At each end of a camera axis's travel, a metal tooth must be caught softly before it reaches a metal step. Four such catches go into every camera, so 48 a year.

The buffer lies in a curved groove of 27.75 mm mean radius, 6.5 mm wide and 5 mm deep, with end corners of 1.6 mm radius. The groove's end wall lies 15 degrees beyond the point where the tooth must first touch. From that point to the metal step, 5 degrees on, the groove is 7.5 mm deep, as the tooth reaches 7 mm into it. The tooth is 5 mm wide and comes end-on along the groove. The face opposite is 1 mm above the groove.

The moving mass has about 0.05 kg·m² and arrives at 270 degrees a second. It must stop within 5 degrees. The place is outdoors and gets wet.

The energy is ½ × 0.05 × 4.71² = 0.56 J. Five degrees at 27.75 mm radius is 2.4 mm, so the mean force is about 230 N. A metal spring for that would hardly fit the groove, so I use a solid block of polyurethane, 90 Shore A, cut from 5 mm sheet. It must be the polyether type, as the polyester type breaks down in the wet. That needs no mould for 48 pieces a year.

The block is an arc of 15 degrees, 7.3 mm long at its middle, and fills the seat from the end wall to the contact point. The stop squeezes it by a third. It is 5.5 mm wide, which leaves 0.5 mm each side to bulge into. Its corners have the groove's 1.6 mm radius, so it beds against the end wall. It is glued to that wall, or it would slide along the groove into the tooth's way. The floor gets no glue: stuck down, the 10 degrees behind the step couldn't shorten, and the 5 degrees ahead of it would have to take the whole squeeze. Stiffness at full squeeze is to be tested.

CAD program (FreeCAD, mm):

```python
"""Stop buffer."""

import math

import FreeCAD as App
import Part
from FreeCAD import Vector

STOP_R = 27.75
STOP_CORNER = 1.6
BUFFER_W = 5.5
BUFFER_H = 5
BUFFER_ARC = 15


def polar(r, angle):
    a = math.radians(angle)
    return Vector(r * math.cos(a), r * math.sin(a), 0)


def sector(wide, start, end, high):
    """A stretch of the stops' circle, with rounded corners."""
    inner, outer = (
        [polar(STOP_R + i * wide / 2, a) for a in (start, (start + end) / 2, end)]
        for i in (-1, 1)
    )
    wire = Part.Wire([
        Part.LineSegment(inner[0], outer[0]).toShape(),
        Part.Arc(*outer).toShape(),
        Part.LineSegment(outer[2], inner[2]).toShape(),
        Part.Arc(*reversed(inner)).toShape(),
    ])
    solid = Part.Face(wire).extrude(Vector(0, 0, high))
    corners = [e for e in solid.Edges if e.BoundBox.ZLength > high / 2]
    return solid.makeFillet(STOP_CORNER, corners)


result = sector(BUFFER_W, 0, BUFFER_ARC, BUFFER_H)
Part.show(result)
```
